A scrubbing brush takes its drive from a ring gear inside the neighbouring track wheel. This pinion sits on the end of the brush's shaft.

- Ring gear: 48 internal teeth, module 2.25, 20° pressure angle, profile shift 0.35. Tip radius 52.9, root radius 57.6.
- Axes: 40.5 mm apart.
- Speed: the brush turns four times as fast as the wheel, at 110 rpm, both ways.
- Shaft end: a 16 mm hexagon, 14.5 long, tapering by 0.6° a side. Its shoulder is the datum.
- The ring's teeth run from 0.5 to 27 outward of that shoulder.
- A 3.5 × 13 mm screw enters the shaft's end from outside.
- Torque: 0.3 N m in use, 3 N m when the brush jams.
- Open to pool water and sand, without grease. 60,000 needed a year.

Four times the speed of a 48-tooth ring means 12 teeth. The ring's profile shift and the standard axis distance call for the same 0.35 shift on the pinion. That also exceeds the 0.30 that 12 teeth need to avoid undercut.

It has to run without grease, so it is moulded in acetal. The teeth are 17 mm wide, of which 16.5 mm meet the ring. In a jam they carry 3 / 0.0135 = 222 N, about 20 MPa at the root. If the flanks met the root in sharp corners, the stress there would be well above that, and acetal would crack there first. A 0.5 mm radius in each corner holds the peak to about 1.5 × 20 = 30 MPa, half of acetal's yield stress; it ends 11.9 mm from the pinion's axis, and the ring's tips come no nearer than 12.4 mm.

The hexagon is the tight spot: its corners leave 2.2 mm of material below the tooth roots. It is 14.5 mm deep, which leaves a 2.5 mm floor for the screw to clamp. Teeth and socket have 0.6° of draft for the mould.

The model, in CadQuery:

```python
"""Brush gear."""

import math
import cadquery as cq

RIB_DRAFT = 0.6  # degrees, for teeth and socket
SCREW = (3.5, 13)
CLEAR = {2.9: 3.4, 3.5: 4, 4.2: 4.8}
MODULE = 2.25
PINION_TEETH = 12
GEAR_SHIFT = 0.35
BACKLASH = 0.4
ROOT_ROUND = 0.5  # where the flanks meet the root: acetal cracks from a sharp corner
PINION_WIDE = 17
HEXAGON = 16
HEXAGON_LONG = 14.5


def polar(radius, degrees):
    return (radius * math.cos(math.radians(degrees)), radius * math.sin(math.radians(degrees)))


def tan(degrees):
    return math.tan(math.radians(degrees))


def gear_outline(z, teeth, root, tip, backlash, less=0.0):
    """Involute teeth with rounded roots, the first on +x; less comes off all round, for the draft."""
    pitch = MODULE * teeth / 2
    base = pitch * math.cos(math.radians(20))
    thick = MODULE * (math.pi / 2 + 2 * GEAR_SHIFT * tan(20)) - backlash / 2

    def flank(radius):
        roll = math.acos(min(base / radius, 1))
        return math.degrees(thick / 2 / pitch + tan(20) - math.radians(20) - math.tan(roll) + roll - less / radius / math.cos(roll))

    low, high = root - less, tip - less
    middle = (max(low, base) + high) / 2
    outline = cq.Workplane("XY", origin=(0, 0, z))
    for k in range(teeth):
        spots = [
            polar(radius, 360 / teeth * k + way * flank(radius))
            for way, radii in ((-1, (low, middle, high)), (1, (high, middle, low)))
            for radius in radii
        ]
        outline = outline.lineTo(*spots[0]) if k else outline.moveTo(*spots[0])
        outline = outline.threePointArc(spots[1], spots[2]).lineTo(*spots[3]).threePointArc(spots[4], spots[5])
    wire = outline.close().val()
    return wire.fillet2D(ROOT_ROUND, [corner for corner in wire.Vertices() if math.hypot(corner.X, corner.Y) < middle])


def gear(teeth, root, tip, backlash, z0, z1):
    return cq.Solid.makeLoft([gear_outline(z, teeth, root, tip, backlash, (z - z0) * tan(RIB_DRAFT)) for z in (z0, z1)], True)


def pinion_teeth():
    pitch = MODULE * PINION_TEETH / 2
    return gear(PINION_TEETH, pitch - MODULE * (1.25 - GEAR_SHIFT), pitch + MODULE * (0.9 + GEAR_SHIFT), BACKLASH, 0, PINION_WIDE)


def corners(flats):
    """The diameter over the corners of a hexagon."""
    return 2 * flats / math.sqrt(3)


socket = (
    cq.Workplane("XY")
    .polygon(6, corners(HEXAGON + 0.1))
    .workplane(offset=HEXAGON_LONG)
    .polygon(6, corners(HEXAGON + 0.1 - 2 * HEXAGON_LONG * tan(RIB_DRAFT)))
    .loft(ruled=True)
)
screw_hole = cq.Workplane("XY").circle(CLEAR[SCREW[0]] / 2).extrude(PINION_WIDE)

pinion = cq.Workplane(obj=pinion_teeth()).cut(socket).cut(screw_hole)

result = pinion
```
